The dust bin of a robot vacuum cleaner slides out at the rear. This is its lower half; a hinged lid with the filter closes it.

Datum: the floor under the robot's centre; y forward, in mm.

- Bay: corners at (±70.2, −57), (±104.4, −87.7) and (±130.5, −137.9), with a recess forward to y −50.7 within x ±72. The outside continues the body's round wall, radius 163, and its sole at z 10.
- Rails: top at z 19.6, x ±101.5 to ±103.3.
- In front, the body slopes up at 45° over a brush, through y −70, z 29, with a foam-sealed throat 128 wide from y −70.9 to −59.5; the foam is 3 thick.
- Lid: rim at z 46.5, foam 1.5 thick; hinge pins 2 across at y −54.5, z 46.5, x ±54 to ±68, with the lid's eyes at ±58 to ±64. Its button pocket, 36.5 wide, hangs to z 32.7 at the rear.
- Two clips from the lid catch inside the rear wall, 20° each side, z 33 to 36.
- Hold 0.4 litres; show the filling; survive a drop.
- 300,000 a year.

The owner should see the dust, and bins get dropped, so this is smoked polycarbonate, moulded with 1.8 mm walls.

The floor goes down to the sole between the rails, because that is where the volume is. About 144 cm² by 3.5 cm gives 0.5 litres. Outside x ±101 the underside steps up to form wings that ride on the rails. Their front ends rise at 20°, so the bin finds the rails by itself.

The front wall slopes at 45°, parallel to the body's, and lies flat on the throat's foam. The mouth is cut through this slope.

The rim stops 1.1 mm below the lid and squeezes the 1.5 mm foam by a quarter. A notch in the rear wall keeps the same gap round the button's pocket.

Hinge eyes on each side of the lid's grip the pins. The clips catch in dents 0.75 mm deep, which don't break through the wall, so no dust leaks there.

CAD program (CadQuery, mm):

```python
"""Bin."""

import math
import cadquery as cq

THIN = 1.8  # cases, covers and bin
DRAFT = 1
LEAN = 0.6  # draft of tall walls and posts
CORNER = 1
PIN_GRIP = 0.03
R_BODY = 163
SOLE = 10
SKIRT = 18  # the sole's chamfer ends here
DECK = 70  # underside of the top plate
R_SOLE = 146
PIN_D = 2
BIN_PLAN = [(70, -57.5), (104, -88), (130, -138)]
BIN_FRONT = BIN_PLAN[0][1]
BIN_SEAM = 46.5
BIN_KEEL, BIN_WING, BIN_TOE = 101, 19.9, (-80, 22)  # the underside
WING_RAMP = (-95, -84), 20  # the wings' fronts lead the bin up on to its rails
RIM_GAP = 1.1
FLUTE_R, FLUTE_DEPTH = 8.6, 1.6
MOUTH_W, MOUTH_Y = 128, (-73, -62.5)
HINGE_Y, HINGE_R, HINGE_X = -54.5, 2.8, (54, 58, 64, 68)
FRAME_SCREW_ANGLE = 24.5
CLIP_ANGLE = 20
CLIP_Z = (33, 36)
POCKET_W = 33
POCKET_FLOOR = 34.5
SIDES = -1, 1


def tan(angle):
    return math.tan(math.radians(angle))


def polar(r, angle):
    return r * math.cos(math.radians(angle)), r * math.sin(math.radians(angle))


def block(xs, ys, zs):
    return cq.Workplane(origin=(xs[0], ys[0], zs[0])).box(xs[1] - xs[0], ys[1] - ys[0], zs[1] - zs[0], centered=False)


def across(points, xs):
    """Extrudes an outline of (y, z) along x."""
    return cq.Workplane("YZ", origin=(xs[0], 0, 0)).polyline(points).close().extrude(xs[1] - xs[0])


def rod(d, xs, y, z):
    """A cylinder along x."""
    return cq.Workplane("YZ", origin=(xs[0], y, z)).circle(d / 2).extrude(xs[1] - xs[0])


def bin_block(inset):
    """A block trimmed to the plan; its sides lean in towards the bottom."""
    body = block((-140, 140), (-180, -40), (5, DECK))
    ring = [(-x, y) for x, y in BIN_PLAN[::-1]] + BIN_PLAN
    for (x0, y0), (x1, y1) in zip(ring, ring[1:]):
        length = math.hypot(x1 - x0, y1 - y0)
        ux, uy = (x1 - x0) / length, (y1 - y0) / length
        side = cq.Plane((x0 + uy * inset, y0 - ux * inset, BIN_SEAM), (ux, uy, 0), (-uy, ux, -tan(LEAN)))
        body = body.cut(cq.Workplane(side).rect(600, 200).extrude(100))
    return body


def flutes():
    """The axes of the two upright flutes in the round wall; they run on up the lid's wall."""
    return [polar(R_BODY - FLUTE_DEPTH + FLUTE_R, 270 + s * FRAME_SCREW_ANGLE) for s in SIDES]


def bin_wall(inset):
    """The round outside, widest at the lid's seam."""
    wall = (
        cq.Workplane("XZ")
        .polyline([
            (0, SOLE + inset),
            (R_SOLE - inset / 4, SOLE + inset),
            (R_BODY - 0.42 - inset, SKIRT + 0.62 * inset),
            (R_BODY - 0.1 - inset, BIN_SEAM),
            (0, BIN_SEAM),
        ])
        .close()
        .revolve(360, (0, 0, 0), (0, 1, 0))
    )
    r = FLUTE_R + inset
    r_low, r_high = r + (BIN_SEAM - SOLE) * tan(LEAN), r - (DECK - BIN_SEAM) * tan(LEAN)
    for x, y in flutes():
        flute = cq.Solid.makeCone(r_low, r_high, DECK - SOLE, cq.Vector(x, y, SOLE), cq.Vector(0, 0, 1))
        wall = wall.cut(cq.Workplane(obj=flute))
    return wall


def bin_hull(inset):
    y, z = BIN_TOE[0] - inset, BIN_TOE[1] + inset * (math.sqrt(2) - 1)
    body = bin_block(inset).intersect(bin_wall(inset))

    # slopes over the roller
    toe = (
        cq.Sketch()
        .polygon([(y - 0.3, 4), (y, z), (y + 30, z + 30), (-40, 4), (y - 0.3, 4)])
        .vertices(cq.selectors.NearestToPointSelector((y, z, 0)))
        .fillet(CORNER + inset)
        .reset()
    )
    body = body.cut(cq.Workplane("YZ", origin=(-140, 0, 0)).placeSketch(toe).extrude(280))

    keel, wing = BIN_KEEL - inset, BIN_WING + inset
    for s in SIDES:
        under = (
            cq.Workplane("XZ", origin=(0, -70, 0))
            .polyline([(s * keel, wing), (s * (keel + 60), wing), (s * (keel + 60), 0), (s * (keel - wing * tan(DRAFT)), 0)])
            .close()
            .extrude(120)
        )
        if not inset:
            under = under.edges(cq.selectors.NearestToPointSelector((s * keel, -130, wing))).fillet(CORNER - 0.2)
        body = body.cut(under)

    (foot, tip), angle = WING_RAMP
    ramp = [(foot, wing), (tip + 5, wing + (tip + 5 - foot) * tan(angle)), (tip + 5, wing - 1), (foot, wing - 1)]
    for s in SIDES:
        body = body.cut(across(ramp, sorted((s * keel, s * 140))))
    return body


def knuckle(xs, rim):
    """A hinge eye with its web to the wall whose rim is at that height."""
    root = BIN_SEAM - HINGE_R
    web = across([(HINGE_Y, rim), (HINGE_Y, root), (BIN_FRONT - 1, root), (BIN_FRONT - 1, rim)], xs)
    return rod(2 * HINGE_R, xs, HINGE_Y, BIN_SEAM).union(web)


def pocket_notch(gap):
    """The notch in the bin's wall, this gap away from the lid's button pocket."""
    w = POCKET_W / 2 + THIN - 0.05 + gap
    z = POCKET_FLOOR - THIN - gap
    top = w + (BIN_SEAM - z) * tan(LEAN)
    return (
        cq.Workplane("XZ", origin=(0, -150, 0))
        .polyline([(-w, z), (w, z), (top, BIN_SEAM), (-top, BIN_SEAM)])
        .close()
        .extrude(50)
    )


def clip_dents():
    """The clips catch in these; they don't go through the wall."""
    hull = bin_hull(THIN - 0.75)
    dents = []
    for s in SIDES:
        # On the bin's round wall, opposite its mouth.
        x, y = polar(R_BODY - 0.2 - THIN, 270 + s * CLIP_ANGLE)
        dents.append(block((x - 5.5, x + 5.5), (y - 5, y + 10), CLIP_Z).intersect(hull))
    return dents


def bin_room():
    """The inside, rounded along its floor, its toe and its corners."""
    room = bin_hull(THIN).solids().val()

    def sharp(edge, least=50):
        """Where its faces turn by more than this angle."""
        normals = [face.normalAt(edge.positionAt(0.5)) for face in edge.ancestors(room, "Face").Faces()]
        return math.degrees(normals[0].getAngle(normals[-1])) > least

    edges = [edge for edge in room.Edges() if edge.Center().z < BIN_SEAM - 0.001 and sharp(edge)]
    return cq.Workplane(obj=room.fillet(CORNER, edges))


a, b, c, d = HINGE_X
body = (
    bin_hull(0)
    .cut(block((-140, 140), (-170, -40), (BIN_SEAM - RIM_GAP, BIN_SEAM + 1)))
    .cut(pocket_notch(RIM_GAP))
)
for s in SIDES:
    for x0, x1 in ((a, b - 0.2), (c + 0.2, d)):
        body = body.union(knuckle(sorted((s * x0, s * x1)), BIN_SEAM - RIM_GAP))
body = body.cut(bin_room())
for dent in clip_dents():
    body = body.cut(dent)
body = body.cut(block((-MOUTH_W / 2, MOUTH_W / 2), MOUTH_Y, (26, 45)).edges("|Z").fillet(2))
body = body.cut(rod(PIN_D - PIN_GRIP / 2.5, (-d, d), HINGE_Y, BIN_SEAM))

result = body
```
